We need the back half of a rotator case for a motorised camera head. Measure from the output axis: z from the output face, y lengthwise.

The other half ends at z 29.5. It is 48 wide, from y -23.5 (corners R15) to y 101 (R2.5), with M3 screws at (±19.5, 23) and (±12, 96) and 3 mm pins at (±21, 75). A 30 x 7 bearing lies at z 31 to 38 and brings 470 N sideways and up to 225 N outward. The motor, 35 square with 5 mm corner chamfers, reaches z 37 between y 63 and 90.5, and its wires loop over it. Ahead of it lies its gearbox, 32 mm round and up to z 35.5 from y 30, and as square and high as the motor from y 59. The bulkhead that carries the gearbox is 32.8 wide and reaches z 33 from y 26.5 to 30; ahead of that it is 25 wide and reaches z 32, and with its screw heads it starts at y 17.8. A gear turns on the output axis, 35 mm across at z 29.5 and up to z 30.5.

The back, at z 45, must fit 38 mm Arca-Swiss clamps. It also takes a rail, with M3 at (0, 45) and (0, 96) and pins at (0, ±14), or accessories on pins at (±11.5, 0) and a flanged 3/8-16 reducer on the axis, flange 15 x 0.8. Dusty outdoor use. Make 1,200 a year.

The bearing must line up with its partner in the other half, so its seat and the pin holes are milled in the same set-up, from inside. The pin holes are 3.03 mm, so both pins enter without fitting. The material is 6061-T6, black anodised. The seat and the pin holes are plugged for that, because the coat would narrow them by 0.01 to 0.02 mm and take most of the pins' play.

The seat is as deep as the ring, 7 mm, and holds 6.5 mm of it behind a 0.5 mm lead-in. Behind it a 26.2 mm relief, 0.4 deep, keeps the inner ring free. The reducer's 3/8-16 thread runs through into this relief, and the reducer is itself bored through for 1/4-20, so dust would fall straight into an open bearing. A floor can't close the hole, because only 5.6 mm lie between the flange's seat and the relief, and the thread needs them. I therefore ask the rotator's designer for a 6903-2RS here, with a rubber seal on each side, instead of an open 6903. It has the same 30 x 7 size, so the seat and the relief suit it.

The dovetail is cut from the solid back: 38 mm wide, with 45 degree flanks undercut by 3.5 mm. That narrows it to 31 mm at its root, so the pocket for motor and wires under it is 27 mm wide and leaves 2 mm on each side. The pocket goes up to z 43, also 2 mm from the back. Between y 40 and 50 I leave a land 8.2 mm thick, because the rail's screw at y 45 needs 5.5 mm of thread. A scale in 1 mm steps runs from y 20 to 90.

CAD program (CadQuery, mm):

```python
"""Cover."""

import math
import cadquery as cq

THREE_EIGHTHS = 9.525  # 3/8-16 UNC, the tripod thread of ISO 1222
PITCH = {3: 0.5, THREE_EIGHTHS: 1.588}
CORE = {3: 2.5, THREE_EIGHTHS: 8}
POINT_ANGLE = 140
RUN_OUT = 2
THREAD_LEAD = 0.2
LEAD = 0.3
EDGE = 0.8
DOWEL = 3
DOWEL_PLAY = 0.03  # their mating holes are reamed oversize, so that both dowels of a pair go in
DOWEL_HOLE = (DOWEL + DOWEL_PLAY, 4.5, LEAD)  # diameter, depth, lead
UP = 1
DOWN = -1
SIDES = (-1, 1)
TICK_DEPTH, TICK_LENGTHS = 0.2, (2.5, 3.5, 5)  # 90 degree grooves at each 1, 5 and 10 mm
WIDTH, NOSE, TAIL, NOSE_RADIUS, TAIL_RADIUS = 48, 23.5, 101, 15, 2.5
SEAM, SEAM_EDGE, SHOULDER, BACK = 29.5, 0.2, 38.5, 45
ARCA, BACK_NOSE_RADIUS, BACK_TAIL, BACK_UNDERCUT = 38, 12, TAIL - 1, 3.5  # Arca-Swiss dovetail, 45 degree flanks
ROOM, ROOM_NOSE, ROOM_TAIL, ROOM_RADIUS, NOSE_ROOM_RADIUS = 21.5, 19.5, 92.5, 5.5, 12.5  # gear room
RIBS = [(16.5, 20, 38.5), (18.2, 72, 78)]  # inner face, from, to: for cover screws and bulkhead, and for dowels
SMALL_RADIUS = 3.2
OUTSIDE = 30
BEARING_WIDTH = 7
LIP_BORE = 26.2
TOP_BEARING = 31
SEAT_LEAD = 0.5
COVER_BAY, COVER_CEILING, SPINE_HALF, SPINE_CEILING, BEARING_RELIEF = 17.5, 36.8, 13.5, 43, 0.4
SPINE = [(21, 40), (50, ROOM_TAIL)]  # from and to; the land between them takes a rail screw
COVER_SCREWS = [(s * x, y) for x, y in ((19.5, 23), (12, 96)) for s in SIDES]
COVER_TAP = (3, 5.5)  # diameter, depth
SEAM_DOWELS = [(s * 21, 75) for s in SIDES]
REDUCER_FLANGE = 15
REDUCER_RIM = 0.8
REDUCER_SINK = 0.2
REDUCER_SEAT_DEPTH = REDUCER_RIM + REDUCER_SINK
REDUCER_TAP = (THREE_EIGHTHS, 9.5)
RAIL_DOWELS = [(0, s * 14) for s in SIDES]
BACK_DOWELS = RAIL_DOWELS + [(s * 11.5, 0) for s in SIDES]
RAIL_SCREWS, RAIL_TAP = [(0, 45), (0, 96)], (3, 5.5)
BACK_SCALE = (-4.5, 20, 70)  # x, first tick, length
CENTRE_MARKS = [(s * 8.5, s * 11.5) for s in SIDES]  # from and to: the back's centre line, on each side of the reducer
RAIL_EDGE = 0.5


def turned(part, profile, facing, points, z):
    """Cut a turned (r, z) profile into a face that looks up or down, at each point."""
    corners = [(r, facing * h) for (r, h), q in zip(profile, profile[1:] + profile[:1]) if math.dist((r, h), q) > 1e-6]
    tool = cq.Workplane("XZ").polyline(corners).close().revolve(360, (0, 0, 0), (0, 1, 0))
    for x, y in points:
        part = part.cut(tool.translate((x, y, z)))
    return part


def point_of(d):
    return d / 2 / math.tan(math.radians(POINT_ANGLE / 2))


def drilled(part, facing, points, z, d, depth, lead=0, point=True):
    r, tip = d / 2, point_of(d) * point
    profile = [(0, 0), (r + lead, 0), (r, -lead), (r, -depth), (0, -depth - tip)]
    return turned(part, profile, facing, points, z)


def tapped(part, facing, points, z, d, depth):
    r, core, floor = d / 2, CORE[d] / 2, depth + RUN_OUT * PITCH[d]
    tip = point_of(2 * core)
    profile = [(0, 0), (r + THREAD_LEAD, 0), (r, -THREAD_LEAD), (r, -depth), (core, -depth), (core, -floor), (0, -floor - tip)]
    return turned(part, profile, facing, points, z)


def block(x, y0, y1, z0, z1):
    """A box from -x to x."""
    return cq.Workplane(origin=(0, (y0 + y1) / 2, z0)).box(2 * x, y1 - y0, z1 - z0, centered=(True, True, False))


def prism(corners, y0, y1):
    """An outline of (x, z) corners, run along y."""
    return cq.Workplane("XZ", origin=(0, y0, 0)).polyline(corners).close().extrude(y0 - y1)


def tick_length(mm):
    return TICK_LENGTHS[(mm % 5 == 0) + (mm % 10 == 0)]


def engraved(part, scale, z):
    x, first, length = scale
    for tick in TICK_LENGTHS:
        grooves = cq.Workplane("YZ", origin=(x, 0, 0))
        for y in range(first, first + length + 1):
            if tick_length(y) == tick:
                grooves = grooves.polyline([(y - TICK_DEPTH, z), (y + TICK_DEPTH, z), (y, z - TICK_DEPTH)]).close()
        part = part.cut(grooves.extrude(-tick))
    return part


def rotator_body(width, nose, radius, tail, z0, z1):
    return (
        block(width / 2, -nose, tail, z0, z1)
        .edges("|Z and >Y").fillet(TAIL_RADIUS)
        .edges("|Z and <Y").fillet(radius)
    )


def room_outline(side):
    """Both sides of a room, closed."""
    points = side + [(-x, y) for x, y in reversed(side)]
    return cq.Sketch().polygon(points + points[:1])


def gear_room(front, radius):
    """The room between the walls, from y = front to the square end, past the ribs."""
    side = [(ROOM, front)]
    for face, y0, y1 in RIBS:
        side += [(ROOM, y0 - ROOM + face), (face, y0), (face, y1), (ROOM, y1 + ROOM - face)]
    side.append((ROOM, ROOM_TAIL))
    return (
        room_outline(side)
        .vertices("not <Y").fillet(ROOM_RADIUS)
        .reset()
        .vertices("<Y").fillet(radius)
        .reset()
    )


def wide_bay(front):
    """The gear room behind a step that lies between the first ribs."""
    face, y0, y1 = RIBS[0]
    side = [(face, front), (face, y1), (ROOM, y1 + ROOM - face)]
    for face, y0, y1 in RIBS[1:]:
        side += [(ROOM, y0 - ROOM + face), (face, y0), (face, y1), (ROOM, y1 + ROOM - face)]
    side.append((ROOM, ROOM_TAIL))
    return room_outline(side).vertices().fillet(ROOM_RADIUS).reset()


def hollow(part, sketch, z0, z1):
    return part.cut(cq.Workplane(origin=(0, 0, z0)).placeSketch(sketch).extrude(z1 - z0))


def make_cover():
    cover = (
        rotator_body(WIDTH, NOSE, NOSE_RADIUS, TAIL, SEAM, SHOULDER)
        .faces(">Z").edges().chamfer(EDGE)
        .faces("<Z").edges().chamfer(SEAM_EDGE)
    )
    back = (
        rotator_body(ARCA, ARCA / 2, BACK_NOSE_RADIUS, BACK_TAIL, SHOULDER - 1, BACK)
        .faces(">Z").edges().chamfer(RAIL_EDGE)
    )
    cover = cover.union(back)
    for s in SIDES:
        groove = [
            (s * (ARCA / 2 - BACK_UNDERCUT), SHOULDER),
            (s * (ARCA / 2 + 1), SHOULDER),
            (s * (ARCA / 2 + 1), SHOULDER + BACK_UNDERCUT + 1),
        ]
        cover = cover.cut(prism(groove, -NOSE, TAIL))

    cover = hollow(cover, gear_room(-ROOM_NOSE, NOSE_ROOM_RADIUS), SEAM, TOP_BEARING)
    cover = hollow(cover, wide_bay(COVER_BAY), SEAM, COVER_CEILING)
    # The deepest pockets of the cover, under its dovetail.
    for front, rear in SPINE:
        cover = cover.cut(block(SPINE_HALF, front, rear, SEAM, SPINE_CEILING).edges("|Z").fillet(SMALL_RADIUS))

    cover = drilled(cover, DOWN, [(0, 0)], TOP_BEARING, OUTSIDE, BEARING_WIDTH, SEAT_LEAD, False)
    cover = drilled(cover, DOWN, [(0, 0)], TOP_BEARING, LIP_BORE, BEARING_WIDTH + BEARING_RELIEF, 0, False)
    cover = tapped(cover, DOWN, COVER_SCREWS, SEAM, *COVER_TAP)
    cover = drilled(cover, DOWN, SEAM_DOWELS, SEAM, *DOWEL_HOLE)
    cover = drilled(cover, UP, [(0, 0)], BACK, REDUCER_FLANGE + 0.2, REDUCER_SEAT_DEPTH, 0, False)
    cover = tapped(cover, UP, [(0, 0)], BACK - REDUCER_SEAT_DEPTH, *REDUCER_TAP)
    cover = drilled(cover, UP, BACK_DOWELS, BACK, *DOWEL_HOLE)
    cover = tapped(cover, UP, RAIL_SCREWS, BACK, *RAIL_TAP)

    cover = engraved(cover, BACK_SCALE, BACK)
    for y0, y1 in CENTRE_MARKS:
        cover = cover.cut(prism([(-TICK_DEPTH, BACK), (TICK_DEPTH, BACK), (0, BACK - TICK_DEPTH)], y0, y1))
    return cover


result = make_cover()
```
